This housing carries the shaft on which a welding robot's forearm rolls. From the roll axis and the housing's front end, a 60 × 78 × 10 bearing sits in the front, and a reducer with a 90 mm body and twelve M4 screws on a 102 mm circle seats 133 mm behind; its 80 mm output hub reaches 24 mm in. Between them two 5 mm cables coil round the shaft, up to 66 mm across; they enter from the near side, 39 mm back and 12 mm below the axis, and must be laid by hand. The housing hangs on a vertical plate 55 mm to the near side, which passes on 800 N·m; the front bearing then sees 6.3 kN. A motor below comes within 97 mm of the axis. A 104 mm seal ring covers the front bearing, on six M4 screws on a 92 mm circle. To set the roll's zero, a 4 mm gauge pin reaches the hub from the far side, 112.5 mm back and level with the axis. The top offers an M5 thread for the user's equipment. Ten a year, amid grinding dust.

Both bearing seats must share one line, so they are bored in one solid block of 6061; a casting would not repay its pattern at ten a year.

A 73 mm bore runs through for the coil, widened to 82 mm for the output hub. The block is 110 mm wide, which leaves 18.5 mm of wall beside the bore. Its sides end 36 mm above the axis, where a flat top would be cut open by the bore, so a ridge rises to 67 mm and steps down front and rear. A round collar, 118 × 16 mm, carries the reducer's seat. The underside, 62 mm below the axis, clears the motor.

Eight M10 threads in two rows 72 mm apart take the plate. At 800 N·m the outermost sees 2.4 kN. Two 8 mm holes place it.

An 18 mm port admits the cables, and a 72 × 44 mm window in the far side lets a hand lay them. A 114 × 68 mm cover on four M4 screws then shuts it, and the gauge pin's hole, against the dust.

The model, in CadQuery:

```python
"""Elbow block. The origin is on the elbow's axis, 142 mm below the roll axis and 95 mm behind the front end; x runs rearward, z up, and the near side is -y."""

import math
import cadquery as cq

ELBOW_OFFSET = 142
PITCH = {4: 0.7, 5: 0.8, 10: 1.5}
TAP_DRILL = {4: 3.3, 5: 4.2, 10: 8.5}
RING_PRESS = 0.02
LEAD = 0.5  # lead-in chamfer
WRIST_GAUGE = 4


def ring(pcd, count, start=0):
    """Spots evenly round a circle."""
    return around(pcd, [start + 360 * k / count for k in range(count)])


def around(pcd, angles):
    return [(pcd / 2 * math.cos(math.radians(a)), pcd / 2 * math.sin(math.radians(a))) for a in angles]


def grid(across, along):
    return [(a, b) for a in across for b in along]


CASE_BOLTS = 12
J4_UNIT = dict(body=90, bolts=ring(102, CASE_BOLTS))
BIG_BEARING = (60, 78, 10)
PLATE_TOP = 178
BLOCK_X, BLOCK_W, BLOCK_BOTTOM = (-95, 22), 110, 80
ROOF = [(40, PLATE_TOP), (13, 209)]
ROOF_STEP, ROOF_DROP, ROOF_SCREW = dict(x=-35, h=6), dict(x=5, h=17), [(-66, 0)]
FRONT_GROOVE = dict(at=(-50, 127), size=(40, 5), depth=2)
COLLAR_D, COLLAR_L = 118, 16
J4_SEAT = BLOCK_X[1] + COLLAR_L
PLATE_SCREWS = grid((-83, -53, -23, 7), (95, 167))
PLATE_DOWELS = grid((-83, 7), (131,))
FITTING_AT = (-56, 130)
CABLE_ROOM, CABLE_PORT = 73, 18
CABLE_WINDOW = dict(at=(-36, ELBOW_OFFSET), size=(72, 44), r=11, screws=grid((-44, 44), (-27, 27)))  # in the far side, for laying the coil
J4_GAUGE_X = 17.5
HUB_ROOM = (82, 25)
NECK_RING = dict(screws=around(92, (45, 90, 135, 225, 270, 315)))  # its screws pass between those of the side plate


def drill(body, face, spots, d, depth):
    return body.copyWorkplane(face).pushPoints(spots).hole(d, depth)


def bore(body, face, d, depth):
    """A seat with its lead-in."""
    return body.copyWorkplane(face).pushPoints([(0, 0)]).cskHole(d, d + 2 * LEAD, 90, depth)


def tap(body, face, spots, size, depth):
    body = drill(body, face, spots, size, depth)
    return drill(body, face, spots, TAP_DRILL[size], depth + 2 * PITCH[size])


def ream(body, face, spots, d, depth):
    body = drill(body, face, spots, d, depth)
    return drill(body, face, spots, d - 0.2, depth + 1)


half, top = BLOCK_W / 2, ROOF[1][1]
roof = [(half, BLOCK_BOTTOM), (half, PLATE_TOP), *ROOF]

# Faces to drill from; rear, front and far have their origins at the height of the roll axis
rear = cq.Workplane("YZ", origin=(J4_SEAT, 0, ELBOW_OFFSET))
front = cq.Workplane(cq.Plane(origin=(BLOCK_X[0], 0, ELBOW_OFFSET), xDir=(0, 1, 0), normal=(-1, 0, 0)))
near = cq.Workplane("XZ", origin=(0, -half, 0))
far = cq.Workplane(cq.Plane(origin=(0, half, ELBOW_OFFSET), xDir=(1, 0, 0), normal=(0, 1, 0)))
step = cq.Workplane("XY", origin=(0, 0, top - ROOF_STEP["h"]))

housing = (
    cq.Workplane("YZ", origin=(BLOCK_X[0], 0, 0))
    .polyline(roof + [(-y, z) for y, z in roof[::-1]])
    .close()
    .extrude(BLOCK_X[1] - BLOCK_X[0])
    .edges("|X")
    .edges(cq.selectors.BoxSelector((-200, -ROOF[0][0] - 1, PLATE_TOP - 1), (200, ROOF[0][0] + 1, PLATE_TOP + 1)))
    .fillet(12)
)
housing = housing.cut(
    cq.Workplane("XY", origin=(BLOCK_X[0], 0, top - ROOF_STEP["h"]))
    .box(ROOF_STEP["x"] - BLOCK_X[0], BLOCK_W, ROOF_STEP["h"], centered=(False, True, False))
)
housing = housing.cut(
    cq.Workplane("XY", origin=(ROOF_DROP["x"], 0, top - ROOF_DROP["h"]))
    .box(BLOCK_X[1] - ROOF_DROP["x"], BLOCK_W, ROOF_DROP["h"], centered=(False, True, False))
)
housing = tap(housing, step, ROOF_SCREW, 5, 11)
housing = housing.cut(
    cq.Workplane("YZ", origin=(BLOCK_X[0], *FRONT_GROOVE["at"]))
    .slot2D(*FRONT_GROOVE["size"], 90)
    .extrude(FRONT_GROOVE["depth"])
)
housing = housing.union(
    cq.Workplane("YZ", origin=(BLOCK_X[1], 0, ELBOW_OFFSET)).circle(COLLAR_D / 2).extrude(COLLAR_L)
)

housing = bore(housing, rear, J4_UNIT["body"], 10)
housing = drill(housing, rear, [(0, 0)], *HUB_ROOM)
housing = drill(housing, rear, [(0, 0)], CABLE_ROOM, J4_SEAT - BLOCK_X[0])
housing = bore(housing, front, BIG_BEARING[1] - RING_PRESS, BIG_BEARING[2])
housing = tap(housing, rear, J4_UNIT["bolts"], 4, 11)
housing = tap(housing, front, NECK_RING["screws"], 4, 8)
housing = tap(housing, near, PLATE_SCREWS, 10, 16.5)
housing = ream(housing, near, PLATE_DOWELS, 8, 10)
housing = drill(housing, near, [FITTING_AT], CABLE_PORT, half)
housing = housing.cut(
    cq.Workplane("XZ", origin=(CABLE_WINDOW["at"][0], half, CABLE_WINDOW["at"][1]))
    .rect(*CABLE_WINDOW["size"])
    .extrude(half)
    .edges("|Y")
    .fillet(CABLE_WINDOW["r"])
)
housing = tap(housing, far, [(CABLE_WINDOW["at"][0] + x, z) for x, z in CABLE_WINDOW["screws"]], 4, 9)
housing = drill(housing, far, [(J4_GAUGE_X, 0)], WRIST_GAUGE, half)

result = housing
```
